Design the nut that hangs a damper column from a bridge plate on a floating tank model.

With the plate's top as z = 0, a 13.6 mm hole goes down through plate and spacer to the column's shoulder at z = -9.5. The column's neck is M10 x 1, threaded from z = -7.5 to its end at z = 5.5. The pull is 20 N downwards, with some rocking from the waves.

A setting screw sits in the end of the neck. Its head is 11 mm across and 2 mm thick, and rises from the neck by up to 2.4 mm in use. A screwdriver must reach it from above, and its sides should be shielded from knocks. Keep within 25 mm diameter and 12 mm above the plate. The neighbouring column is anodised aluminium in fresh water. Five are needed each year.

I turn it from 6061 and anodise it, the same metal as the neck, so the wet thread has no galvanic pair.

The thread would be short if it were all above the plate. A 13 mm sleeve therefore reaches 8 mm down the hole, with 0.3 mm of play a side, and brings the engagement to about 12 mm. It ends 1.5 mm above the column's shoulder, so the nut clamps the plate and not its own sleeve. Nothing in the nut's shape locks it against the rocking, which could work it loose, so I fit it with threadlocker. I choose a low-strength grade, which the small driver slots can break loose again, and use its activator, since it cures poorly on anodised metal alone. It goes on the neck's lower turns only, to stay clear of the setting screw.

The head is 19 mm across and, inside its chamfer, bears on 2.2 mm of plate all round the hole. It is 9.5 mm high, with a recess 15 mm wide and 4.5 mm deep. That leaves 2 mm round the setting screw's head and a rim beside it, though at its highest the head stands 0.4 mm above the rim. Hexagon flats would make the head larger, so two slots across the rim, 2 mm wide and 1.2 mm deep, take a forked driver.

The part in CadQuery (millimetres):

```python
"""Ring nut. Its sleeve reaches down through the plate and into the spacer, and a forked driver turns it by its slots. Its origin is under its head."""

import cadquery as cq

LEAD_IN = 0.5
SMALL_LEAD_IN = 0.3
NECK_D = 10  # M10 x 1, fitted with low-strength threadlocker and activator
NUT_D, NUT_HEIGHT, NUT_RECESS_D = 19, 9.5, 15
NUT_RECESS, NUT_SLEEVE_D, NUT_SLEEVE, NUT_SLOT, NUT_SLOT_DEPTH = 4.5, 13, 8, 2, 1.2

nut = (
    cq.Workplane("XY")
    .circle(NUT_D / 2)
    .extrude(NUT_HEIGHT)
    .edges("%CIRCLE")
    .chamfer(LEAD_IN)
    .faces("<Z")
    .workplane()
    .circle(NUT_SLEEVE_D / 2)
    .extrude(NUT_SLEEVE)
    .faces("<Z")
    .edges()
    .chamfer(SMALL_LEAD_IN)
)
nut = (
    nut.faces(">Z")
    .workplane()
    .hole(NUT_RECESS_D, NUT_RECESS)
    .faces(">Z")
    .workplane()
    .rect(2 * NUT_D, NUT_SLOT)
    .cutBlind(-NUT_SLOT_DEPTH)
)
nut = nut.faces("<Z").workplane().cskHole(NECK_D, NECK_D + 2 * SMALL_LEAD_IN, 90)

result = nut
```
